Three motor leads leave the left side of a small boat-shaped gondola. The hull's stern half must slide off aft for service without anyone unthreading them, so the patch of hull they pass through has to stay behind on the frame.

Datum is the cross tube's centre: x aft, y to the right, z up.
- Frame: a 4 mm plywood cheek, outer face at y = −41. It has a 4.3 mm hole at x 40, z −10, and an M3 tee nut at x 40, z 43, whose 4.2 mm barrel stands 1 mm proud.
- Hull outside, as half-ellipses (half beam × length aft): 58 × 124 at z −43, 68 × 150 at z −13, 70 × 164 at z 25, 70 × 171 at z 63. The wall is 1.4 mm.
- The 12.65 mm tube turns through the hull at the datum.
- Leads: 3 mm, in rubber grommets for a 7 mm hole, at x/z 66/−13, 66/8 and 53/23.

The leads tug lightly as the tube tilts. Two a year.

The outside must continue a double-curved hull, and the inside must reach a flat cheek. At two a year that means nylon powder printing.

The panel is a piece of the hull's own 1.4 mm wall, from the tube back to x = 76 and from z = −22 to 32. Its front edge is cut out at 7.5 mm radius round the turning tube. The three 7 mm holes stand square to the wall, so the grommets seat evenly.

A 3 mm rib at x = 40 carries the wall back to a foot on the cheek, 14 × 68 mm and 3 mm thick. A 4 mm peg at the bottom and one M3 screw at the top hold it, and together they stop it turning. The peg is 3.6 mm long, so it stays within the cheek. The screw sits above the panel's upper edge, out of sight under the stern. A shallow counterbore behind it clears the tee nut's barrel, so that the foot lies flat.

The model, in build123d:

```python
"""Left lead panel. The part of the hull's side that the phase leads pass. It stays on the cheek, by a peg and a screw, when the stern comes off."""

import functools
import math
from build123d import *

SLOT_PLAY = 0.3
DECK_Z = 100
SADDLE_HALF = 99.5
T_NUT = (4.2, 5, 12, 0.8)
CHEEK = 4
CHEEK_Y = 37
HULL_WALL = 1.4
FLANGE_THICK = 3
HULL_GAP = 0.2
WATERLINES = [(-64, 26, 75, 58), (-58, 42, 130, 92), (-43, 58, 195, 124), (-13, 68, 245, 150), (25, 70, 267, 164), (63, 70, 275, 171), (DECK_Z, 70, 278, 175)]  # z, half beam, bow, stern
BOSS_FLOOR = 3
HULL_TUBE_HOLE, PHASE_HOLES = 15, [(66, -13), (66, 8), (53, 23)]  # x and z of each side's three grommets
GROMMET_D = 11
GROMMET_GROOVE = (7, 1.5)
LEAD_PANEL, LEAD_PANEL_Z = (76, 54), 5
PANEL_FOOT, PANEL_FOOT_X, PANEL_SCREW_Z, PEG_Z, PEG_D = (14, 68), 40, 43, -10, 4
CLEAR_M3 = 3.2
EDGE = 0.4
BASE = (Align.CENTER, Align.CENTER, Align.MIN)


@functools.cache
def hull_form(wall=0):
    """A boat's form, less a wall, which is doubled toward the narrow ends."""
    with BuildPart(mode=Mode.PRIVATE) as form:
        for k, (z, beam, bow, stern) in enumerate(WATERLINES):
            (z0, beam0, *_), (z1, beam1, *_) = WATERLINES[max(k - 1, 0)], WATERLINES[min(k + 1, len(WATERLINES) - 1)]
            lean = math.atan2(beam1 - beam0, z1 - z0)
            inset = wall * math.cos(lean)
            with BuildSketch(Plane.XY.offset(z + wall * (math.sin(lean) if k else 1))):
                with BuildLine():
                    for length, start in ((stern, -90), (bow, 90)):
                        add(Edge.make_ellipse(length - 2 * inset, beam - inset, start_angle=start, end_angle=start + 180))
                make_face()
        loft()
    return form.part


@functools.cache
def grommet_places(s):
    """In the middle of the hull's wall on that side, each with its z pointing outward."""
    hits = [max(hull_form(HULL_WALL / 2).find_intersection_points(Axis((x, 0, z), (0, 1, 0))), key=lambda hit: s * hit[0].Y) for x, z in PHASE_HOLES]
    return [Plane(point, z_dir=outward).location for point, outward in hits]


s = -1

(length, height), face = LEAD_PANEL, CHEEK_Y + CHEEK
outside, room = hull_form(0), hull_form(HULL_WALL)
with BuildPart() as rib:
    with Locations((PANEL_FOOT_X, face, LEAD_PANEL_Z)):
        Box(FLANGE_THICK, CHEEK_Y, height - 2 * PEG_D, align=(Align.CENTER, Align.MIN, Align.CENTER))
with BuildPart() as panel:
    with BuildSketch(Plane.XZ):
        with Locations((0, LEAD_PANEL_Z)):
            RectangleRounded(2 * length, height, GROMMET_D / 2)
        split(bisect_by=Plane.YZ.offset(HULL_GAP / 2))
        Circle(HULL_TUBE_HOLE / 2, mode=Mode.SUBTRACT)
    extrude(amount=SADDLE_HALF, dir=(0, 1, 0))
    add(outside, mode=Mode.INTERSECT)
    add(room - rib.part, mode=Mode.SUBTRACT)
    with BuildSketch(Plane.XZ.offset(-face)):
        with Locations((PANEL_FOOT_X, LEAD_PANEL_Z - height / 2 + PEG_D)):
            RectangleRounded(*PANEL_FOOT, PEG_D, align=(Align.CENTER, Align.MIN))
    extrude(amount=BOSS_FLOOR, dir=(0, 1, 0))
    with Locations(Pos(PANEL_FOOT_X, face, PEG_Z) * Rot(90, 0, 0)):
        Cylinder(PEG_D / 2, CHEEK - EDGE, align=BASE)
    chamfer(panel.edges().sort_by(Axis.Y)[0], EDGE)
    with Locations(Pos(PANEL_FOOT_X, face, PANEL_SCREW_Z) * Rot(90, 0, 0)):
        CounterBoreHole(CLEAR_M3 / 2, (T_NUT[0] + SLOT_PLAY) / 2, T_NUT[1] - CHEEK + SLOT_PLAY, BOSS_FLOOR)
    with Locations(*grommet_places(1)):
        Cylinder(GROMMET_GROOVE[0] / 2, 4 * HULL_WALL, mode=Mode.SUBTRACT)
    if s < 0:
        mirror(about=Plane.XZ, mode=Mode.REPLACE)

result = panel.part
```
